- Job: closes the back of a sealed camera head and carries off the heat of its electronics.
- Datum: tilt axis at the head's middle; x right, y back, z up, in mm.
- Joint at y = 32: head flange x ±52, z -42.5 to 53.5, corners R10. M3 threads at x = ±13 and ±38, z = -39.3 and 50.3; 3 mm dowels at x = 0 on the same two lines. An O-ring in the head lies 2.25 outside an opening x ±47.5, z -32.5 to 43.5.
- Inside: camera x ±24.5, z -28 to 30, with boards at both sides; leads reach y = 75. Gap pads need flat walls at x = ±39 and z = 31.5.
- Motor: 22 across, axis at x = 36, z = 21.5, ending at y = 75.
- Outside: the head swings 48° each way under a plate 82 above the axis, which reaches y = 41 within x ±23.5 and y = 18.5 beyond. Behind it, from y = 41, the round battery dock hangs lower: 56 across, axis along y at x = 0, z = 103.5, front edge chamfered 3.
- 5 m of water.
- 300 a year.

The cover is a deep cup on a flange, milled from a 6061 billet in two set-ups and anodised black. Aluminium leads the heat from the pads to the outside.

The inside walls stand where the pads need them, and the cup is 45 mm deep, to y = 77. A round bulge of 11.6 mm radius clears the motor by 0.6 mm, so the rest of the cup can stay narrow. Walls are 3 mm. Five metres of water put about 0.38 x 0.05 x 64² / 3² = 9 MPa on the flat back.

The back edge needs care. With a square corner, the middle of the cover would rise to 82.5 mm at 48° and strike the plate at 82. A chamfer of 2.5 mm brings that down to 80.9. On its way up, at about 38°, the same edge passes the battery dock: it swings at a radius of 86.2 mm and the dock's nearest edge lies at 87.4, which leaves 1.2 mm.

The O-ring leaves no room for screws at the sides, so all eight sit above and below. The 6 mm flange, stiffened by the cup, bridges the 90 mm between the rows. The dowel holes are 3.1 mm, for an easy fit.

The model, in CadQuery:

```python
"""Rear cover."""

from math import sqrt
import cadquery as cq

CLEAR = {2: 2.4, 2.5: 2.9, 3: 3.4, 4: 4.5, 5: 5.5}  # ISO 273 medium
EDGE_BREAK = 0.3  # on milled edges that a hand meets
HALF = 52
SPLIT = 32
FLANGE_Z, FLANGE_R = (-42.5, 53.5), 10
COVER_SCREWS = [(x, z) for x in (-38, -13, 13, 38) for z in (FLANGE_Z[0] + 3.2, FLANGE_Z[1] - 3.2)]
COVER_DOWELS = [(0, FLANGE_Z[0] + 3.2), (0, FLANGE_Z[1] - 3.2)]
CUP_X, CUP_Z, CUP_R, CUP_WALL, CUP_FLANGE, CUP_BACK, BULGE_R = 39, (-32.5, 31.5), 6, 3, 6, 80, 11.6
BLEND_R = 8.5 + CUP_WALL
MODULE = 0.8
TEETH = 40
WORM_D = 11
GEAR_X = 36
WORM_Z = (MODULE * TEETH + WORM_D) / 2


def across(y):
    """The sketch plane (x, z) at y; it extrudes toward the front."""
    return cq.Workplane("XZ", origin=(0, y, 0))


def cup_outline(y, grow):
    """The cup's rounded rectangle with a blended bulge over the motor."""
    x, z0, z1, r = CUP_X + grow, CUP_Z[0] - grow, CUP_Z[1] + grow, CUP_R + grow

    # centres of the blends between the bulge and the straight walls
    reach = BULGE_R + BLEND_R
    side_x, top_z = CUP_X + BLEND_R, CUP_Z[1] + BLEND_R
    side_z = WORM_Z - sqrt(reach**2 - (side_x - GEAR_X) ** 2)
    top_x = GEAR_X - sqrt(reach**2 - (top_z - WORM_Z) ** 2)

    def on_bulge(u, v):
        k = (BULGE_R + grow) / reach
        return GEAR_X + (u - GEAR_X) * k, WORM_Z + (v - WORM_Z) * k

    return (
        across(y)
        .moveTo(-x + r, z0)
        .lineTo(x - r, z0)
        .tangentArcPoint((x, z0 + r), relative=False)
        .lineTo(x, side_z)
        .tangentArcPoint(on_bulge(side_x, side_z), relative=False)
        .tangentArcPoint(on_bulge(top_x, top_z), relative=False)  # over the motor
        .tangentArcPoint((top_x, z1), relative=False)
        .lineTo(-x + r, z1)
        .tangentArcPoint((-x, z1 - r), relative=False)
        .lineTo(-x, z0 + r)
        .tangentArcPoint((-x + r, z0), relative=False)
        .close()
    )


flange = (
    across(SPLIT)
    .moveTo(0, sum(FLANGE_Z) / 2)
    .rect(2 * HALF, FLANGE_Z[1] - FLANGE_Z[0])
    .extrude(-CUP_FLANGE)
    .edges("|Y")
    .fillet(FLANGE_R)
    .faces("|Y")
    .edges()
    .chamfer(EDGE_BREAK)
)
cup = cup_outline(CUP_BACK, CUP_WALL).extrude(CUP_BACK - SPLIT).faces(">Y").edges().chamfer(2.5)

cover = (
    flange.union(cup)
    .cut(cup_outline(SPLIT, 0).extrude(SPLIT + CUP_WALL - CUP_BACK))
    .cut(across(SPLIT).pushPoints(COVER_SCREWS).circle(CLEAR[3] / 2).extrude(-CUP_FLANGE))
    .cut(across(SPLIT).pushPoints(COVER_DOWELS).circle(3.1 / 2).extrude(-CUP_FLANGE))
)

result = cover
```
